Four short posts in a robot truck stand on the electronics trays and hold up the outer shell. We need 800 a year.

Measured from the tray's top face, on the post's axis:
- An M6 stud sticks up 11 through the tray. It also ties the tray to a post below.
- The shell's bracket rests on the post at a height of 95. One M6 screw comes down into it, about 10 deep.
- The nearest electronics box begins 9 from the axis.
- Someone leaning on the shell can push one post's top sideways with 100 N.
- The shell comes off for service, so the upper thread is used repeatedly.
- Dry indoor air.

Round bar suits this best: it needs no aligning when it is spun down onto its stud. The box 9 mm away allows 18 across at most. I take 16, which leaves 1 mm free and 5 mm of wall around an M6 thread.

The post is sawn to 95 and tapped M6, 16 deep, at both ends. That takes the 11 mm stud below and the shell's screw above without either bottoming. About 54 mm in the middle stays solid. Both ends are alike, so it can't be fitted upside down.

100 N at the top gives 9.5 N m at the foot. The section there, 16 with a 6 mm hole, has about 394 mm³, so the stress is 24 MPa. Aluminium 6061-T6 carries that easily, saws and taps fast, and needs no coating indoors.

The same 9.5 N m tries to open the joint between foot and tray. To keep it shut, the stud must pull with 24 MPa times the foot's 173 mm², about 4.2 kN. That takes 5 N m on an M6 thread, more than fingers give on a 16 mm bar. So the stud gets medium threadlocker, and the post is tightened to 5 N m. As it has no flats, the torque wrench turns an M6 x 12 screw, run down to its head in the upper thread. Soft-jawed pliers then hold the post while that screw comes out. The tight, locked foot also keeps the post from turning when the shell's screw is undone.

CAD program (OpenSCAD, mm):

```openscad
// Upper pillar.

$fn = 96;

SHELL_TOP = 270;
TRAY_Z = 170;  // underside of the trays, above the floor
PILLAR_D = 16;
PILLAR_TAP = 16;
SHELL_LUG_T = 2;
PILLAR_TOP = SHELL_TOP - SHELL_LUG_T;
TRAY_T = 3;
TRAY_TOP = TRAY_Z + TRAY_T;

length = PILLAR_TOP - TRAY_TOP;
thread = 6;
pitch = 1;
eps = 0.01;

// Blind thread down from z = 0, with the tap drill's hole and point beneath.
module tap_hole(d, pitch, depth) {
    core = (d - pitch) / 2;
    drilled = depth + 3 * pitch;
    rotate_extrude()
        polygon([
            [0, eps],
            [0, -drilled - 0.6 * core],
            [core, -drilled],
            [core, -depth],
            [d / 2, -depth],
            [d / 2, eps]
        ]);
}

difference() {
    cylinder(d = PILLAR_D, h = length);
    translate([0, 0, length])
        tap_hole(thread, pitch, PILLAR_TAP);
    mirror([0, 0, 1])
        tap_hole(thread, pitch, PILLAR_TAP);
}
```
